The first reduction in a servo is 7:1, from a 12-tooth brass motor pinion of module 0.3 with +0.4 profile shift, 14.4 mm from this wheel's axis. Measured up from the gearbox floor, the pinion's teeth reach from 0 to 2.6 mm, the next wheel passes overhead at 2.6 mm, the flange of the shaft's bush, 7.7 mm across, stands 0.5 mm high under this wheel, and the housing is clear to a 13 mm radius. The wheel turns at 2,700 rpm in grease and passes at most 0.24 N·m at stall to a hardened 15-tooth pinion of module 0.4 and +0.5 shift on the same axis, whose end can be shaped to suit; 30,000 a year.

Seven times 12 gives 84 teeth. With -0.4 shift the centres stay at 14.4 mm and the tips come to 25.6 mm, just inside the free radius.

I make the wheel 1.4 mm thick, which leaves 0.6 mm to the next wheel above and to the floor below. Over the bush's flange that is 0.1 mm, which is all the float it has downward. The teeth carry 0.24 N·m / 12.6 mm = 19 N, or 19 / (1.4 × 0.3 × 0.35) = 130 MPa. Plain C45 takes that without hardening, and against brass it needn't be hard.

A smooth press in a hole so short would be a poor way to carry the torque. The hole is therefore broached to the pinion's own tooth form, to take its teeth turned down to 6.5 mm. It is 0.02 mm tight on the tips only and free on the flanks. The soft wheel yields to the hard pinion. A 0.3 mm chamfer on the upper side bevels the hole's own teeth, but at 6.0 mm across it ends short of the tight tips, so the pinion's end needs a 0.2 mm chamfer to lead it in. The blank is turned, broached and then hobbed.

CAD program (CadQuery, mm):

```python
"""Wheel A. Origin: on the axis, in the wheel's underside, which lies 0.6 mm above the gearbox floor."""

import math
import cadquery as cq

WHEEL_A = (0.3, 84, -0.4, 0.03)
PINION_A = (0.4, 15, 0.5, 0.04)
PRESSURE_ANGLE = 20
GRIP, FLANK_PLAY = 0.02, 0.01  # a press is tight on the diameter only; the flanks of a stub are free
WHEEL_A_T = 1.4
STUB_A_D = 6.5
LEAD_IN = 0.3


def polar(r, degrees):
    return r * math.cos(math.radians(degrees)), r * math.sin(math.radians(degrees))


def lead_in(d, z, size=LEAD_IN):
    """A 45 degree chamfer at the mouth of a hole that opens upward at z."""
    return cq.Workplane(obj=cq.Solid.makeCone(d / 2, d / 2 + size, size, pnt=cq.Vector(0, 0, z - size)))


def tip_d(gear):
    module, teeth, shift, _ = gear
    return module * (teeth + 2 + 2 * shift)


def root_d(gear):
    module, teeth, shift, _ = gear
    return module * (teeth - 2.5 + 2 * shift)


def half_tooth(gear, r, thinned):
    """Half the angle that an involute tooth spans at the radius r."""
    module, teeth, shift, _ = gear
    alpha = math.radians(PRESSURE_ANGLE)
    base = module * teeth / 2 * math.cos(alpha)
    roll = math.acos(base / max(r, base))
    thick = module * (math.pi / 2 + 2 * shift * math.tan(alpha)) - thinned
    return math.degrees(thick / (module * teeth) + math.tan(alpha) - alpha - math.tan(roll) + roll)


def gear_outline(gear, outer=None, inner=None, wider=0.0):
    """Involute teeth with round roots between two diameters, the first tooth on +x."""
    teeth, tip, root = gear[1], (outer or tip_d(gear)) / 2, (inner or root_d(gear)) / 2
    foot, thinned = root + gear[0] / 4, gear[3] - wider
    radii = [foot + (tip - foot) * k / 4 for k in range(5)]
    outline = cq.Workplane("XY").moveTo(*polar(foot, -half_tooth(gear, foot, thinned)))
    for at in (360 / teeth * k for k in range(teeth)):
        rising, falling = ([polar(r, at + side * half_tooth(gear, r, thinned)) for r in radii] for side in (-1, 1))
        outline = (
            outline.spline(rising[1:], includeCurrent=True)
            .threePointArc(polar(tip, at), falling[-1])
            .spline(falling[-2::-1], includeCurrent=True)
            .threePointArc(
                polar(root, at + 180 / teeth),
                polar(foot, at + 360 / teeth - half_tooth(gear, foot, thinned)),
            )
        )
    return outline.close()


def toothed_bore(pinion):
    """The smallest diameter of a wheel's toothed hole."""
    return root_d(pinion) + pinion[0] / 10


def toothed_hole(pinion, stub):
    """The hole in a wheel that grips the shortened teeth of its pinion on their tips."""
    return gear_outline(pinion, stub - GRIP, toothed_bore(pinion), FLANK_PLAY)


result = (
    gear_outline(WHEEL_A)
    .extrude(WHEEL_A_T)
    .cut(toothed_hole(PINION_A, STUB_A_D).extrude(WHEEL_A_T))
    .cut(lead_in(toothed_bore(PINION_A), WHEEL_A_T))
)
```
